Two sealed ball bearings, 20 x 42 x 12 mm with inner rings 27 mm across, sit in an eye against a shoulder 2 mm wide with a 36 mm bore, and must run without any play under about 600 N of preload. This part stands between their inner rings, which the pivot's screws clamp onto it. It is shut in between the bearings before the 20 mm pin is pushed through, so it must stay in line by itself until then; 600 are needed a year.

Preload comes from a difference in width. The shoulder holds the outer rings 2 mm apart, so the spacer is about 1.8 mm wide, and clamping draws each inner ring 0.1 mm past its outer one. Of that, 0.075 mm takes up the play and 0.025 mm presses.

Bearings vary by more than such an amount, so a fixed width would not do. Each spacer is turned from 42CrMo4 tube and then ground to suit its own pair, gauged under load.

The sleeve is 26 mm outside, 1 mm under the inner rings' diameter, so it touches nothing else. Its 20.2 mm bore lets the pin pass freely.

Left at that, it could drop out of line once the second bearing is in. A thin collar, 35.4 mm across, keeps it within 0.3 mm of centre in the shoulder's bore. It is only 1 mm wide and so stays about 0.5 mm clear of the outer rings.

The part in CadQuery (millimetres):

```python
"""Tie spacer."""

import cadquery as cq

TIE_BEARING = (20, 27, 42, 12)  # 6004-2RS
TIE_SLEEVE, TIE_SHOULDER = 26, 36
SPACER_PLAY = 0.6  # a spacer's collar is so much under the shoulder's bore, and keeps it in line until the pin comes
TIE_COLLAR = 1
RING_DRAW = 0.1  # of each inner ring past its outer ring: 0.075 takes up the play, 0.025 presses
TIE_EYE_WIDTH = 26


def ring_face(width):
    """From the middle of an eye to the outer face of a preloaded inner ring."""
    return width / 2 - RING_DRAW


def spacer_section(sleeve, bearing, shoulder, width, collar):
    hole, a, b, half = bearing[0] / 2 + 0.1, sleeve / 2, (shoulder - SPACER_PLAY) / 2, ring_face(width) - bearing[3]
    return [(hole, half), (a, half), (a, collar / 2), (b, collar / 2), (b, -collar / 2), (a, -collar / 2), (a, -half), (hole, -half)]


def make_turned(points):
    return cq.Workplane("XZ").polyline(points).close().revolve(360, (0, 0, 0), (0, 1, 0))


TIE_SPACER = (TIE_SLEEVE, TIE_BEARING, TIE_SHOULDER, TIE_EYE_WIDTH, TIE_COLLAR)

result = make_turned(spacer_section(*TIE_SPACER))
```
